We need the first link of an artificial middle finger, 35 mm from knuckle to middle joint. At the knuckle it straddles a 7 mm thick block, which has a bush for a 2 mm pin, and swings from 0 to 90°. Two flats on the block end the swing: one behind the pin, on a line that passes 8.5 mm above its axis and falls 0.22 mm per mm toward the back, and one in front, 8.5 mm from the axis at pin height and 9.9 mm at 6.5 mm below it. At the other end a fork with a 7.2 mm slot turns on it by a second 2 mm pin, from 8 to 98°. That fork carries a 1.5 mm stop pin, 5.7 mm from the joint and 125° round from the palm side.

A 0.8 mm tendon closes the finger with 167 N. It leaves the block about 7 mm in front of the knuckle and enters the fingertip about 3.5 mm in front of the middle joint. A second cord on the back opens the finger with less than 10 N and should let it rest with both joints bent. Seen from the link, it leaves the block 3.1 mm behind the knuckle at 0° and 5.1 mm behind it at 90°. Neither cord may touch a sharp edge. The finger root may be 20 mm wide. 100 a year.

The link is a slender oval cone with a fork below and a 7 mm tongue above, milled from 6061-T6 and anodised.

- **Joints:** the fork's slot is 7.2 mm, for 0.1 mm a side. The tongue holds a 5 mm long bush; 167 N on 2 × 5 mm is 17 MPa.
- **Tendon:** it runs in a 2.5 mm drilled way behind two 1.5 mm steel guide pins. This way slants, so the tendon bears on pins and not on hole edges.
- **Return cord:** at the tongue it lies in a sawn groove whose floor is an arc of 1.9 mm radius, set 1.6 mm off the pivot. Its arm grows as the joint bends, so this joint shares the pull instead of opening first. The cord's way starts 3.8 mm behind the knuckle, which leaves 0.08 mm on both sides at its lower mouth over the whole swing. From 3.9 mm, the cord would rub on the mouth's front edge when the knuckle is at 0°, by about 0.01 mm.
- **Stops:** a horn on the tongue meets the fingertip's stop pin at 8°. The fork's sloped floor meets the block at both ends of the knuckle's swing.

A 4.5 mm blind hole between the two ways saves about 0.8 g.

The part in CadQuery (millimetres):

```python
"""Middle proximal."""

import math
import cadquery as cq

X, Y, Z = cq.Vector(1, 0, 0), cq.Vector(0, 1, 0), cq.Vector(0, 0, 1)
BOND = 0.05
MIDDLE_RANGE = (8, 98)
TONGUE, FORK_PLAY, FORK_R, GROOVE, GROOVE_CUTTER = 7, 0.2, 4.5, 2.4, 22
JOINT_PIN = 2
GUIDE_PIN = 1.5
SIDE_PIN = 1
SIDE_PIN_Y = 1.45
BUSH_D = 3.5
LEAD_IN = 0.3
JOINT_HOLE = JOINT_PIN + 0.02  # reamed; retaining compound goes on the last of the pin to enter, clear of the bush
TONGUE_CORE = ((0.7, 1.4), 1.9)
CORD_GAP = 1  # where the tendon passes between a pin and the back of its way
KNUCKLE_FLOOR = (8.5, 0.22)
PROXIMAL_OVALS = ((1.5, 16.2, 18), (1.2, 14, 16.3))
TONGUE_R, STOP_R, STOP_ANGLE, STOP_NOTCH_R = 4.2, 5.7, 125, 1.5
PROXIMAL_PIN, TONGUE_PIN_Z, WAY_D, HOLLOW_X, HOLLOW_D = (7, 12), -5.1, 2.5, 1.3, 4.5
TENDON_WAY, RETURN_WAY, WAY_ENDS = (6.1, 5.2), (-3.8, -2.5), (6, 2.1)  # x below and above, slanted to keep the cables off the edges; where they begin, and end under the joint
TONGUE_GROOVE = (5, 180)


def polar(r, angle, centre=(0, 0)):
    return centre[0] + r * math.cos(math.radians(angle)), centre[1] + r * math.sin(math.radians(angle))


def side(x, z, y=0):
    return cq.Vector(x, y, z)


def bore(at, along, d, depth, kind="drill", sink=0):
    """The cutter of a hole, with its drill's point. kind: drill or ream; sink: countersink's diameter."""
    pilot_d, pilot_depth = (round(d - 0.2, 1), depth + 0.6) if kind == "ream" else (d, depth)
    mouth = [(sink / 2 + 0.01, -0.01), (d / 2, (sink - d) / 2)] if sink else [(d / 2, -0.01)]
    steps = [(d / 2, depth)]
    if kind == "ream":
        steps += [(pilot_d / 2, depth), (pilot_d / 2, pilot_depth)]
    cutter = (
        cq.Workplane("XZ")
        .polyline([(0, -0.01), *mouth, *steps, (0, pilot_depth + 0.3 * pilot_d)])
        .close()
        .revolve(360, (0, 0, 0), (0, 1, 0))
    )
    return cutter.val().moved(cq.Plane(origin=at, normal=along).location)


def across(x, z, d, reach, kind="drill"):
    """A hole along y, right through a piece that reaches so far to each side."""
    return bore(side(x, z, reach), -Y, d, 2 * reach, kind)


def bush_seat(x, z, reach):
    """The housing of a bush, with its lead-in."""
    return bore(side(x, z, reach), -Y, BUSH_D, 2 * reach + 0.5, "ream", BUSH_D + 2 * LEAD_IN)


def swept_disc(centre, core, disc, start, end, width):
    """What a slitting saw of that diameter takes as it goes round a core from one angle to another."""
    first, last = (polar(core + disc / 2, angle, centre) for angle in (start, end))
    ends = [polar(core + reach, angle, centre) for angle in (start, end) for reach in (0, disc)]
    return (
        cq.Workplane("XZ")
        .moveTo(*ends[0])
        .threePointArc(polar(core, (start + end) / 2, centre), ends[2])
        .threePointArc(polar(disc / 2, end + 90, last), ends[3])
        .threePointArc(polar(core + disc, (start + end) / 2, centre), ends[1])
        .threePointArc(polar(disc / 2, start - 90, first), ends[0])
        .close()
        .extrude(width / 2, both=True)
    )


def oval(ovals, length, z):
    """Centre, half thickness and half width of a phalanx at z."""
    centre, thickness, width = (a + (b - a) * z / length for a, b in zip(*ovals))
    return centre, thickness / 2, width / 2


def cone(ovals, length):
    low, high = oval(ovals, length, -8), oval(ovals, length, length + 8)
    return (
        cq.Workplane("XY", origin=(low[0], 0, -8))
        .ellipse(low[1], low[2])
        .workplane(offset=length + 16)
        .center(high[0] - low[0], 0)
        .ellipse(high[1], high[2])
        .loft(ruled=True)
    )


length = 35


def up(*points):
    return [(x, z + length) for x, z in points]


# outline seen from the side
notch_angle = STOP_ANGLE - MIDDLE_RANGE[0] - math.degrees((STOP_NOTCH_R - GUIDE_PIN / 2) / STOP_R)
notch = polar(STOP_R, notch_angle)
heel = [polar(FORK_R, 188), (0, -FORK_R), polar(FORK_R, -21)]
crown = up(polar(TONGUE_R, 35), polar(TONGUE_R, 70), polar(TONGUE_R, notch_angle))
horn = up(polar(STOP_NOTCH_R, 220, notch), polar(STOP_NOTCH_R, 170, notch))
outline = (
    cq.Workplane("XZ")
    .moveTo(*heel[0])
    .threePointArc(heel[1], heel[2])
    .lineTo(11.2, 16.5)
    .lineTo(11.2, length - 8.6)
    .lineTo(*crown[0])
    .threePointArc(crown[1], crown[2])
    .threePointArc(horn[0], horn[1])
    .lineTo(-8, length + 3.2)
    .lineTo(-8, 24)
    .close()
    .extrude(12, both=True)
)
part = cone(PROXIMAL_OVALS, length).intersect(outline)

# shoulders beside the tongue
seat = up(polar(FORK_R + 0.4, 212), polar(FORK_R + 0.4, 225), polar(FORK_R + 0.4, 237))
shoulder = (
    cq.Workplane("XZ", origin=(0, -TONGUE / 2, 0))
    .moveTo(*seat[0])
    .threePointArc(seat[1], seat[2])
    .lineTo(12, length - 13.6)
    .lineTo(12, length + 9)
    .lineTo(-9, length + 9)
    .lineTo(-9, length - 2.6)
    .close()
    .extrude(8)
)
part = part.cut(shoulder).cut(shoulder.mirror("XZ"))

# fork at the knuckle
back, front = ((x, KNUCKLE_FLOOR[0] + KNUCKLE_FLOOR[1] * x) for x in (-10, 13))
fork = (
    cq.Workplane("XZ")
    .polyline([back, (back[0], -9), (front[0], -9), front])
    .close()
    .extrude((TONGUE + FORK_PLAY) / 2, both=True)
)
part = part.cut(fork)

# groove round the tongue
(core_x, core_z), core_r = TONGUE_CORE
groove_width = round(GROOVE + 0.05, 1)
part = part.cut(swept_disc((core_x, length + core_z), core_r, GROOVE_CUTTER, *TONGUE_GROOVE, groove_width))

# cross holes
reach = PROXIMAL_OVALS[0][2] / 2 + 0.5
# stands just so far forward that the tendon passes between it and the back of its way
tongue_pin = TENDON_WAY[1] - WAY_D / 2 + CORD_GAP + GUIDE_PIN / 2, length + TONGUE_PIN_Z
holes = [
    across(0, 0, JOINT_HOLE, reach, "ream"),
    bush_seat(0, length, TONGUE / 2),
    across(*PROXIMAL_PIN, GUIDE_PIN + BOND, reach),
    across(*tongue_pin, GUIDE_PIN + BOND, TONGUE / 2 + 0.5),
]

# hollow and cable ways
holes.append(bore(side(HOLLOW_X, WAY_ENDS[0]), Z, HOLLOW_D, length - 13.5))
for low, high in (TENDON_WAY, RETURN_WAY):
    a, b = side(low, WAY_ENDS[0]), side(high, length - WAY_ENDS[1])
    holes.append(bore(a, (b - a).normalized(), WAY_D, round((b - a).Length, 1)))

# holes for pairs of pins that keep a cable in the middle
for z in (14.5, length - 10.5):
    for s in (-1, 1):
        holes.append(bore(side(-7, z, s * SIDE_PIN_Y), X, SIDE_PIN + BOND, 17))

for hole in holes:
    part = part.cut(cq.Workplane(obj=hole))

result = part
```
